Seven M8 screws, each tightened to about 25 kN, clamp one third of a cast aluminium hub to a robot's elbow reducer, and their 13 mm heads would bear on the cast floor. Design what goes between. Measured from the joint axis, five screws stand at radius 61, at 0, ±16.5 and ±33°, and two at radius 43, at ±22°. A grease plug with a 12 mm collar at radius 45, 0°, must come out past the part. The milled floor is bounded by radii of 34 and 70.5 and by two spokes, 26 mm wide there, at ±60°, with corners of 11. Three thirds make a joint, so 120 a year.

Under a bare head the clamp force acts on the ring between 13 and 9 mm, 69 mm², and 25 kN makes 360 MPa. Cast aluminium would yield under that. A steel plate 3 mm thick spreads each head to a circle of about 19 mm, or 220 mm², and the pressure falls to about 114 MPa. It is a little more where neighbouring circles overlap.

One plate for all seven screws is quicker to fit than loose washers down in a cup. It is laser cut from C45, deburred and blackened. Its outline follows the floor 0.5 mm inside the edge, with corners of 10.5 mm. The screw holes are 9 mm, and a 13 mm hole lets the grease plug through.

The part in build123d (millimetres):

```python
"""Elbow screw plate."""

import math
from dataclasses import dataclass
from build123d import *

UPPER_ARM = 800
UP = (0, 0, 1)


def polar(radius, angle, about=(0, 0)):
    return about[0] + radius * math.cos(math.radians(angle)), about[1] + radius * math.sin(math.radians(angle))


def bolt_circle(radius, count, start=0, about=(0, 0)):
    return [polar(radius, start + 360 * k / count, about) for k in range(count)]


def on(plane, points):
    """Points of a sketch in space; a number stands for the plane at that z."""
    plane = plane if isinstance(plane, Plane) else Plane.XY.offset(plane)
    return [tuple(plane.from_local_coords(p)) for p in points]


def outline(circles, inset=0.0, z=0.0):
    """The face inside a string drawn counter-clockwise round circles (x, y, r); r is negative at a hollow and 0 at a sharp corner."""
    circles = [(Vector(x, y, z), r - inset if r else 0) for x, y, r in circles]
    normals = []
    for (a, ra), (b, rb) in zip(circles, circles[1:] + circles[:1]):
        along, lean = (b - a).normalized(), max(-1, min(1, (ra - rb) / (b - a).length))
        lean = round(lean) if abs(lean) > 1 - 1e-9 else lean
        normals.append(along * lean + Vector(along.Y, -along.X) * math.sqrt(1 - lean * lean))
    edges = []
    for k, (centre, r) in enumerate(circles):
        come, leave = normals[k - 1], normals[k]
        if r:
            turn = math.degrees(math.atan2(come.cross(leave).Z, come.dot(leave))) % math.copysign(360, r)
            edges.append(Edge.make_three_point_arc(centre + come * r, centre + come.rotate(Axis.Z, turn / 2) * r, centre + leave * r))
        following, r_next = circles[(k + 1) % len(circles)]
        if (following + leave * r_next - centre - leave * r).length > 1e-4:
            edges.append(Edge.make_line(centre + leave * r, following + leave * r_next))
    return Face(Wire(edges))


def mirrored(lower_half):
    """A list of circles or corners on the -y side, from left to right, completed across the x axis."""
    return [*lower_half, *[(x, -y, r) for x, y, r in lower_half[::-1] if y]]


def broken(points):
    """A closed profile with each corner (r, z, chamfer) cut off."""
    out = []
    for k, p in enumerate(points):
        here = Vector(p[0], p[1])
        ends = [here + (Vector(*points[i % len(points)][:2]) - here).normalized() * p[2] for i in (k - 1, k + 1)] if len(p) > 2 else [here]
        out += [(v.X, v.Y) for v in ends]
    return out


def half_section(points):
    """The half section of a round piece about z, from its (r, z) corners."""
    return Face(Wire.make_polygon([(r, 0, z) for r, z in broken(points)]))


CLEARANCE = {3: 3.4, 4: 4.5, 5: 5.5, 6: 6.6, 8: 9, 10: 11, 12: 13.5, 16: 18.5}
COUNTERBORE = {4: 8, 5: 9.5, 6: 11, 8: 15, 10: 18, 12: 19}
DRILL_POINT = 0.3  # height of a 118 degree point over its diameter


@dataclass(frozen=True)
class Holes:
    """Like holes in one face. They start at the points, and way points out of the metal."""
    points: list
    way: tuple
    d: float
    depth: float
    through: bool = False
    thread: float = 0
    pitch: float = 0
    thread_depth: float = 0
    reamed: bool = False
    counterbore: tuple = ()
    countersink: float = 0

    def seats(self, rise=0.0):
        """Where the heads of their screws bear."""
        sunk = self.counterbore[1] if self.counterbore else 0
        return [Plane(p, z_dir=self.way).offset(rise - sunk).location for p in self.points]

    def threads(self):
        return [{"male": False, "d": self.thread, "pitch": self.pitch, "from": list(p), "to": list(Vector(p) - Vector(self.way) * self.thread_depth)}
                for p in self.points if self.thread]


def clearing(points, way, size, depth, sunk=0, countersunk=False):
    return Holes(points, way, CLEARANCE[size], depth, True, counterbore=(COUNTERBORE[size], sunk) if sunk else (), countersink=2.24 * size * countersunk)


class Drilling(BasePartObject):
    """Hole feature: all the holes of the given groups, with drill point, thread (plain), counterbore or countersink."""

    def __init__(self, *groups):
        tools = []
        for g in groups:
            r, wall = g.d / 2, []
            if g.counterbore:
                wall += [(g.counterbore[0] / 2, 0), (g.counterbore[0] / 2, -g.counterbore[1])]
            top = wall[-1][1] if wall else 0
            if g.countersink:
                wall += [(g.countersink / 2, 0), (r, r - g.countersink / 2)]
            elif g.thread:
                wall += [(g.thread / 2, top), (g.thread / 2, -g.thread_depth), (r, -g.thread_depth)]
            else:
                wall += [(r, top)]
            wall += [(r, -g.depth), (0, -g.depth - (0 if g.through else DRILL_POINT * g.d))]
            hole = Solid.revolve(half_section([(0, 0), *dict.fromkeys(wall)]), 360, Axis.Z)
            tools += [Plane(p, z_dir=g.way).location * hole for p in g.points]
        super().__init__(Compound(tools), mode=Mode.SUBTRACT)


@dataclass(frozen=True)
class Servo:
    """AC servo motor with brake and multi-turn encoder; its flange face on z = 0, the shaft up."""
    flange: float
    corner: float  # radius over the flange's corners
    plate: float
    length: float
    pilot: float
    pilot_length: float
    screw: int
    screw_circle: float
    shaft: float
    shaft_length: float
    key: tuple  # width, height over the shaft
    end_screw: int
    torque: float
    brake: float
    amps: float
    kg: float

    def holes(self, about=(0, 0)):
        return bolt_circle(self.screw_circle / 2, 4, 45, about)


@dataclass(frozen=True)
class Drive:
    """Hollow two-stage cycloidal reducer, spur stage and offset motor. Heights are those of the link that holds the case; the motor lies toward -x."""
    name: str
    rated: int
    speed: int
    cycloid_ratio: int
    reducer_kg: float
    seat: float  # underside of the case flange
    flange_r: float
    flange_t: float
    case_r: float
    case_top: float
    case_end: float
    case_screw: int
    case_circle: float
    case_count: int
    face: float  # output face
    output_r: float
    output_screw: int
    output_rows: tuple  # radius and angles of the screws in each third
    drain: tuple  # radius and angle of the grease outlet in each third
    band: float  # width of a main bearing
    disc: float
    crank_r: float
    crank_d: float
    bearing: tuple  # at each end of the centre gear: bore, outside, width
    seal: tuple  # on the cable tube
    pinion_seal: tuple  # wider than the pinion's teeth, so that the motor comes out with its pinion on
    pinion_neck: float  # radius between seal track and teeth, where the hob runs out
    module: float
    pinion_teeth: int
    wheel_teeth: int
    wheel_width: float
    wheel_screw: int
    far: float  # the face that takes the motor adapter
    adapter_t: float
    motor_sink: float
    room_x: float  # centre and radius of the gear room, which pilots the adapter
    room_r: float
    adapter_screw: int
    adapter_circle: float  # radius about the gear room's centre
    adapter_angles: tuple
    adapter_outline: list
    motor: Servo
    motor_turn: float

    @property
    def motor_at(self):
        return -self.module * (self.pinion_teeth + self.wheel_teeth) / 2, 0

    @property
    def ratio(self):
        return self.cycloid_ratio * self.wheel_teeth / self.pinion_teeth

    @property
    def outside(self):
        return self.far - self.adapter_t

    @property
    def motor_face(self):
        return self.outside + self.motor_sink

    @property
    def inside(self):
        return self.far + ADAPTER_PILOT

    @property
    def wheel_top(self):
        return self.motor_face + self.motor.shaft_length

    @property
    def case_points(self):
        return bolt_circle(self.case_circle, self.case_count, 180 / self.case_count)

    @property
    def third_points(self):
        return [polar(r, a) for r, angles in self.output_rows for a in angles]

    @property
    def output_points(self):
        return [polar(r, a + third) for third in (0, 120, 240) for r, angles in self.output_rows for a in angles]

    @property
    def drain_points(self):
        return bolt_circle(self.drain[0], 3, self.drain[1])

    @property
    def gear_r(self):
        """Of the centre gear between the shoulders of its two bearings."""
        return self.bearing[0] / 2 + 2.5

    @property
    def wheel_points(self):
        return bolt_circle(self.bearing[0] / 2 + 9, 6)

    def adapter_points(self, turn=0, angles=()):
        return [polar(self.adapter_circle, a + turn, polar(self.room_x, turn)) for a in angles or self.adapter_angles]


ADAPTER_PILOT = 8
ELBOW = Drive(
    name="Elbow", rated=780, speed=150, cycloid_ratio=45, reducer_kg=13,
    seat=66, flange_r=111, flange_t=18, case_r=88, case_top=88, case_end=24, case_screw=8, case_circle=101, case_count=16,
    face=106, output_r=76, output_screw=8, output_rows=((61, (-33, -16.5, 0, 16.5, 33)), (43, (-22, 22))), drain=(45, 0),
    band=11, disc=8, crank_r=46, crank_d=14, bearing=(50, 65, 7), seal=(35, 52, 7), pinion_seal=(50, 72, 8), pinion_neck=19,
    module=1.5, pinion_teeth=29, wheel_teeth=85, wheel_width=18, wheel_screw=5,
    far=-84, adapter_t=28, motor_sink=8, room_x=-22, room_r=92, adapter_screw=8, adapter_circle=106, adapter_angles=(45, 90, 128, 232, 270, 315),
    adapter_outline=[(-130, -45, 20), (-22, 0, 119), (130, 0, 28), (-22, 0, 119), (-130, 45, 20)],
    motor=Servo(116, 74, 10, 180, 95, 3, 8, 130, 24, 50, (8, 3), 10, 7.5, 10, 5, 7.5), motor_turn=76)
ARM_BACK = 100
DRAIN_WAY = 13  # over each grease outlet


@dataclass(frozen=True)
class Hub:
    """A cup of the upper arm, with its ring, spokes and screw plates."""
    drive: Drive
    x: float
    turn: float  # of the first screw plate
    back: float
    floor: float
    plate_t: float
    cup_r: tuple  # at the floor, and 100 above it
    ring_r: float
    ring_top: float
    spoke: tuple  # half width at the floor, height at the cup's wall, what it narrows by
    bore_r: float
    cap: tuple  # sealing cap: diameter, width
    duct: float  # height

    @property
    def place(self):
        return Pos(self.x, 0, 0) * Rot(0, 0, self.turn)

    def duct_plane(self, side):
        """At the mouth of a duct, z along it."""
        return Plane(self.place * Rot(0, 0, 60 * side) * Pos(self.bore_r, 0, self.duct) * Rot(0, 90, 0))

    @property
    def cap_seat(self):
        return self.ring_top - 3 - self.cap[1]


ELBOW_HUB = Hub(ELBOW, UPPER_ARM, 180, ARM_BACK, 122, 3, (71.5, 75.5), 33, 146, (12, 168, 5), 22.5, (50, 7), 120)


def third(inner, outer, spoke, corner):
    """The room between two spokes that lie 60 degrees each side of x."""
    def beside_spoke(radius):
        return polar(radius, math.degrees(math.asin((spoke + corner) / radius)) - 60)
    return [(0, 0, -inner), *mirrored([(*beside_spoke(inner + corner), corner), (*beside_spoke(outer - corner), corner), (0, 0, outer)])]


def screw_plate_outline(hub):
    return third(hub.ring_r + 1.5, hub.cup_r[0] - 1.5, hub.spoke[0] + 1.5, 10.5)


def screw_plate_holes(hub):
    return {"screws": clearing(on(hub.plate_t, hub.drive.third_points), UP, hub.drive.output_screw, hub.plate_t),
            "outlet": Holes(on(hub.plate_t, hub.drive.drain_points[:1]), UP, DRAIN_WAY, hub.plate_t, True)}


circles = screw_plate_outline(ELBOW_HUB)
thickness = ELBOW_HUB.plate_t
holes = screw_plate_holes(ELBOW_HUB)

with BuildPart() as flat:
    extrude(outline(circles), thickness)
    Drilling(*holes.values())

result = flat.part
```
